Operators read the flowmeter's display through a round window in its screwed aluminium cover. The window goes in from behind. Distances are from the rear face of the cover's front lip, whose opening is 77 mm.

The bore behind the lip is 90.2 mm. Centred 3.5 mm from the lip is a groove, 93.2 mm across and 2.6 mm wide, with a 90 x 2 mm O-ring that must seal on the window's edge. A retaining ring stands 7 mm from the lip. Foam gaskets, 80 mm inside and 90 mm outside, cushion both faces; each is 1.5 mm thick and should be squeezed to 1 mm.

The meter stands outdoors for years at -30 to 50 °C, is hosed and wiped, and must meet IP67. One metre of water presses on it with 0.01 N/mm². 3,000 a year are needed.

Years of sun and wiping would dull a plastic window, so this is soda-lime glass, cut from sheet and ground on its edge.

The stack sets the thickness: 7 mm between lip and ring, less two gaskets at 1 mm, leaves 5 mm. Under a metre of water the bending stress is about 1.24 x 0.01 N/mm² x (42 / 5)² = 0.9 MPa, which is little for glass.

The edge is the sealing face. At 90 mm across it squeezes the O-ring by 20% and has 0.2 mm of play in the bore. Cooling from 20 to -30 °C closes the aluminium on the glass by only 90 x 0.000014 x 50 = 0.06 mm, so the metal does not grip it.

Both rims are ground back by 0.55 mm over 1 mm. The seated O-ring is 89.2 mm inside and the glass starts at 88.9 mm, so it enters without shaving the rubber. Between these bevels 3 mm of straight edge remains, enough to span the 2.6 mm groove.

The part in OpenSCAD (millimetres):

```openscad
// Window. z = 0 is its rear face, 6 mm behind the cover's lip; z runs toward the lip.

$fn = 256;

GLASS_D = 90;
GLASS_T = 5;
GLASS_LEAD = 0.55;
GLASS_EDGE = [
    [GLASS_D / 2 - GLASS_LEAD, 0],
    [GLASS_D / 2, 1],
    [GLASS_D / 2, GLASS_T - 1],
    [GLASS_D / 2 - GLASS_LEAD, GLASS_T]
];

module glass() {
    rotate_extrude()
        polygon(concat([[0, 0]], GLASS_EDGE, [[0, GLASS_T]]));
}

glass();
```
